Design the upright pivot on which a cargo drone's arm folds by hand through 140°. Two outer ears, bored 12 mm, have their outside faces 90 mm apart and their inside faces 72 mm apart; between them sit two knuckles, 70 mm over their outside faces, with flanged bushes of 12.04 mm bore and 0.1 mm of end play in all. An M8 x 16 screw with a 1.6 mm washer closes the joint from below. Lift bends the open joint with 296 N m in loaded hover, and it must bear three times as much, in rain and grit. 400 a year.

Three times 296 N m over shear planes 71 mm apart puts 12.5 kN across the bolt at each. The bushes want a hard, smooth surface that doesn't rust, so the bolt is turned from stainless 420, hardened, ground and passivated.

The shank is 11.96 mm across, a close sliding fit in ears and bushes. A 20 mm head, 4 mm thick, rests on the upper ear. The lower end is tapped M8, 17 mm deep, for the 14 mm of screw that reaches it. The lower shear plane crosses this thread, where 62 mm² of steel remain: 202 MPa, well within hardened 420.

The shank is 89.7 mm long, 0.3 mm less than the ears' width. The washer therefore bears on the ear and not on the bolt's end, and the screw can take up the 0.1 mm of end play. Two 3 mm holes in the head take a pin spanner while the screw is tightened, and a 1 mm chamfer leads the bolt through the bushes.

The part in FreeCAD (millimetres):

```python
"""Pivot bolt. A hardened and ground sleeve bolt, closed by an M8 screw."""

import FreeCAD as App
import Part
from FreeCAD import Vector

EAR_OUT = 45
PIVOT_D = 12
PITCH = {3: 0.5, 4: 0.7, 5: 0.8, 6: 1, 8: 1.25}


def spin(profile):
    """Revolves a profile of (radius, z) about z."""
    points = [Vector(r, 0, z) for r, z in profile]
    face = Part.Face(Part.makePolygon(points + points[:1]))
    return face.revolve(Vector(0, 0, 0), Vector(0, 0, 1), 360)


def holes(shape, spots, start, end, d):
    low, high = sorted((start, end))
    for x, y in spots:
        shape = shape.cut(Part.makeCylinder(d / 2, high - low, Vector(x, y, low)))
    return shape


def tapped(shape, spots, start, end, size):
    """Blind threads from start to end; the core drill runs on for two and a half pitches."""
    run_on = 2.5 * PITCH[size] if end > start else -2.5 * PITCH[size]
    shape = holes(shape, spots, start, end, size)
    return holes(shape, spots, start, end + run_on, round(size - PITCH[size], 1))


PIVOT_PROFILE = [(0, 4), (9.5, 4), (10, 3.5), (10, 0), (PIVOT_D / 2 - 0.02, 0), (PIVOT_D / 2 - 0.02, 1.3 - 2 * EAR_OUT), (PIVOT_D / 2 - 1.02, 0.3 - 2 * EAR_OUT), (0, 0.3 - 2 * EAR_OUT)]
PIVOT_THREAD = 17

bolt = spin(PIVOT_PROFILE)
bolt = tapped(bolt, [(0, 0)], PIVOT_PROFILE[-1][1], PIVOT_PROFILE[-1][1] + PIVOT_THREAD, 8)
bolt = holes(bolt, [(x, 0) for x in (-6.5, 6.5)], 4, 2, 3)  # for a pin spanner

result = bolt.removeSplitter()
Part.show(result)
```
